This is the dust box of a robot vacuum cleaner. It lifts out through the top, and its owner should see how full it is. Datum: floor under the robot's centre, x forward, z up.

- Well: floor z 25.5, front stops x −22.3, rising to x −21.8 at z 52.5, side guides y ±74.4 up to z 39.5. Opening above: x −76.4 to 18.4, y ±79.7, narrowing to ±55.4 ahead of x −20.5.
- Filter: soft frame 104 × 26 × 14 mm, entering the rear face at x −74, centred at z 45. Its flange, 110 × 32 × 1.5 mm, stays outside and lies against that face.
- Dirty air enters from below at z 54, through x −11.2 to 3 and y ±34. A soft lip seals within 7 mm round it, and a rubber flap lies inside.
- Lid: closes at z 70; 2 mm hinge pins at x 15, z 67, in lugs from y ±34 outward; catches at x −50 hook under z 54.
- Well detents at x −50 have tips at y ±74.6, z 43.4, and hold 15 N together.
- Magnet 10 × 3 mm, axis along y, at x −40, z 33.5, from y 68.9 to 71.9.
- At least 0.25 l; suction 2,700 Pa; 60,000 a year.

Seeing the dust calls for a clear plastic, and a box that is handled and dropped calls for a tough one, so this is an injection moulding in polycarbonate.

A deep box behind a shallow nose fills the space around the inlet. The deep part gives about 47 × 144 × 28.5 mm = 0.19 l and the upper part 10,600 mm² × 14 mm = 0.15 l. Less the filter, about 0.3 l remains.

The upper part stands 1.7 mm outside the lower at each side, which gives the lid's catches their ledge. Small beads on the side walls reach y 75.4, so the detents overlap them by 0.8 mm. The filter window is 103.5 × 25.5 mm and squeezes the soft frame by 0.25 mm a side.

The rim has a land sunk 1.4 mm for a gasket, and the lip round it stops the lid. Three pegs locate the flap. A pocket holds the magnet above the rounded floor corner. Walls are about 2 mm with 1 degree of draft.

The model, in build123d:

```python
"""Bin."""

import math
from functools import cache
from build123d import *

WALL = 2.0
DRAFT = 1.0
RIB_DRAFT = 0.55
COVE = WALL / 2
ADD = Mode.ADD
CUT = Mode.SUBTRACT
FLOOR_Z = 25.5
BIN_MAGNET = (-40, 68.9)
PIN_D = 2


def lean(height, draft=RIB_DRAFT):
    return height * math.tan(math.radians(draft))


THROAT = (-11.2, 3, -34, 34)
BIN_REAR, BIN_STEP, BIN_FRONT, BIN_HALF, BIN_NOSE, SHELF_Z, RIM_Z = -74, -21.5, 12, 76.5, 55, 54, 70
HINGE_X = 15
HINGE_Z = 67
HINGE_Y = 34
CATCH_X = -50
FLAP_PEGS = [(6.2, 25), (6.2, 0), (6.2, -25)]
DETENT_Y = 75.6
DETENT_W = 8.6
DETENT_REACH = 17
FILTER_Z = 45
FILTER = (104, 26, 14)
FILTER_GRIP = 0.25
GASKET_GAP = 1.4


def rect(x0, x1, y0, y1, r=0):
    with BuildSketch() as s, Locations(((x0 + x1) / 2, (y0 + y1) / 2)):
        RectangleRounded(abs(x1 - x0), abs(y1 - y0), r) if r else Rectangle(abs(x1 - x0), abs(y1 - y0))
    return s.sketch


def pad(x, y, length, width, r=0):
    return rect(x - length / 2, x + length / 2, y - width / 2, y + width / 2, r)


def discs(d, *places):
    with BuildSketch() as s, Locations(*(places or [(0, 0)])):
        Circle(d / 2)
    return s.sketch


def poly(*points, r=0):
    turning = sum(a[0] * b[1] - a[1] * b[0] for a, b in zip(points, points[1:] + points[:1]))
    with BuildSketch() as s:
        Polygon(*(points if turning > 0 else points[::-1]), align=None)
        if r:
            fillet(s.vertices(), r)
    return s.sketch


def prism(sketch, z0, z1, draft=0.0, plane=Plane.XY):
    """The sketch drawn from z0 to z1; with draft it narrows toward z1."""
    solids = []
    for face in (f for s in (sketch if isinstance(sketch, list) else [sketch]) for f in s.faces()):
        solid = Solid.extrude(Pos(Z=z0) * face, (0, 0, z1 - z0))
        if draft:
            flanks = [f for f in solid.faces() if abs(f.normal_at().Z) < 0.5]
            solid = solid.draft(flanks, Plane((0, 0, z0), z_dir=(0, 0, 1 if z1 > z0 else -1)), draft)
        solids.append(plane.location * solid)
    return solids


def rise(sketch, z0, z1, draft=0.0, mode=ADD, plane=Plane.XY):
    add(prism(sketch, z0, z1, draft, plane), mode=mode)


def sink(sketch, z0, z1, draft=0.0, plane=Plane.XY):
    rise(sketch, z0, z1, draft, CUT, plane)


def across(sketch, y0, y1, mode=ADD):
    """A sketch in x and z, drawn along y."""
    rise(sketch, -y0, -y1, 0, mode, Plane.XZ)


def rounded(sketch, mouth, end, draft, r):
    """The sketch drawn from mouth to end, with the edges at that end rounded: a pocket's tool, or the outside of a cup."""
    return [solid.fillet(r, solid.edges().group_by(Axis.Z)[-1 if end > mouth else 0]) for solid in prism(sketch, mouth, end, draft)]


def bin_outline(inset):
    return rect(BIN_REAR + inset, BIN_STEP - inset, inset - BIN_HALF, BIN_HALF - inset, 5 - inset) + rect(BIN_STEP - 10, BIN_FRONT - inset, inset - BIN_NOSE, BIN_NOSE - inset, 5 - inset)


def filter_outline(grow):
    return pad(0, FILTER_Z, FILTER[0] + 2 * grow, FILTER[1] + 2 * grow)


BEAD = [(DETENT_Y - dy, FLOOR_Z + DETENT_REACH + dz) for dy, dz in ((0.2, -0.1), (2, 1.6), (2, -6.5), (0.2, -3))]


@cache
def make_bin():
    corner = BIN_STEP - 0.4 - lean(COVE, DRAFT)
    with BuildPart() as step_cove:  # under the shelf, where the nose leaves the front wall
        across(rect(corner - COVE, corner + COVE, SHELF_Z - COVE, SHELF_Z) - discs(2 * COVE, (corner + COVE, SHELF_Z - COVE)), 1 - BIN_NOSE, BIN_NOSE - 1)
    with BuildPart() as p:
        rise(bin_outline(0), RIM_Z, SHELF_Z, DRAFT)
        add(rounded(rect(BIN_REAR + lean(RIM_Z - SHELF_Z, DRAFT), BIN_STEP - 0.4, 2 - BIN_HALF, BIN_HALF - 2, 5), SHELF_Z, FLOOR_Z, DRAFT, WALL + COVE))
        add(step_cove.part)
        add(rounded(bin_outline(WALL + 0.3), RIM_Z, SHELF_Z + WALL, DRAFT, COVE), mode=CUT)
        add(rounded(rect(BIN_REAR + WALL + 0.6, BIN_STEP - 0.6 - WALL, 2 + WALL - BIN_HALF, BIN_HALF - 2 - WALL, 3), SHELF_Z + WALL + COVE, FLOOR_Z + WALL, DRAFT, COVE), mode=CUT)
        rise(filter_outline(3), BIN_REAR, BIN_REAR + 1.5, plane=Plane.YZ)  # flat seat of the filter's flange
        sink(filter_outline(-FILTER_GRIP), BIN_REAR, BIN_REAR + 4, plane=Plane.YZ)
        sink(rect(*THROAT, 2), SHELF_Z, SHELF_Z + WALL)
        rise(discs(2.4, *FLAP_PEGS), SHELF_Z + WALL, SHELF_Z + WALL + 2.5)
        rise(Pos(*BIN_MAGNET) * (rect(-6.4, 6.4, -1.4, 3.8) - rect(-5.05, 5.05, -0.02, 4)), FLOOR_Z + WALL, FLOOR_Z + WALL + COVE + 7, RIB_DRAFT)  # pocket for the magnet
        rise(Pos(*BIN_MAGNET) * rect(-0.6, 0.6, -0.5, 3.8), FLOOR_Z + WALL, FLOOR_Z + WALL + COVE, RIB_DRAFT)  # carries it above the cove
        for side in (1, -1):
            across(discs(5.6, (HINGE_X, HINGE_Z)) + rect(BIN_FRONT - 1, HINGE_X, HINGE_Z - 2.8, HINGE_Z + 2.8), side * (HINGE_Y - 3.2), side * (HINGE_Y - 0.2))
            rise(poly(*((side * y, z) for y, z in BEAD)), CATCH_X - DETENT_W / 2 - 1, CATCH_X + DETENT_W / 2 + 1, plane=Plane.YZ)  # bead for the detent
        across(discs(PIN_D + 0.2, (HINGE_X, HINGE_Z)), -HINGE_Y, HINGE_Y, CUT)
        sink(bin_outline(1.1), RIM_Z, RIM_Z - GASKET_GAP)  # land for the lid's gasket; the lip round it stops the lid
    return p.part


result = make_bin()
```
